A rigid half-round cuff passes the force of a powered exoskeleton to the back of the thigh. It needs something soft between metal and leg.

- Cuff: inner radius 72 mm, 60 mm wide, half a circle. At each end it runs on straight for 16 mm.
- Rivet heads, 7 mm across and 2.4 mm high, stand on those straight ends, 8 mm past the arc.
- The thigh is about 130 mm wide there.
- Force at the drives' peak: up to 600 N, spread over the cuff.
- Worn over clothing for an hour at a time; it must not slip or ruck up.
- It wears out before the cuff does and gets replaced.
- Ten a year.

Foam sheet 5 mm thick is enough to bed the leg and stands higher than the 2.4 mm rivet heads. It brings the inner radius to 67 mm, which suits a thigh 130 mm wide.

The liner is a plain strip, about 214 mm long in the flat, cut from sheet, formed warm to the curve and glued in. Forming it first means that it doesn't pull at the glue or wrinkle on its inner face.

It covers the cuff's full 60 mm of width. Over 134 × 60 mm, 600 N gives 75 kPa on average; a narrower strip would press harder and bare the metal's edge.

Round the leg it spans 176° of the half circle. It stops about 2 mm before the arc ends, so the straight ends with their rivets stay free and the glue line is smooth all the way.

The part in FreeCAD (millimetres):

```python
"""Thigh liner."""

import math

import FreeCAD as App
import Part
from FreeCAD import Vector

CUFF_T, CUFF_EAR, LINER_T, LINER_WRAP = 3, 8, 5, 176
THIGH_CUFF = (75, 60)


def liner(radius, width):
    r, spare = radius - CUFF_T - LINER_T / 2, (180 - LINER_WRAP) / 2
    start, end = math.radians(spare - 90), math.radians(90 - spare)
    center = Vector(CUFF_EAR, 0, -width / 2)
    inner, outer = [
        Part.ArcOfCircle(Part.Circle(center, Vector(0, 0, 1), r + off), start, end)
        for off in (-LINER_T / 2, LINER_T / 2)
    ]
    edge = Part.Wire([
        outer.toShape(),
        Part.LineSegment(outer.EndPoint, inner.EndPoint).toShape(),
        inner.toShape(),
        Part.LineSegment(inner.StartPoint, outer.StartPoint).toShape(),
    ])
    return Part.Face(edge).extrude(Vector(0, 0, width))


result = liner(*THIGH_CUFF)
Part.show(result)
```
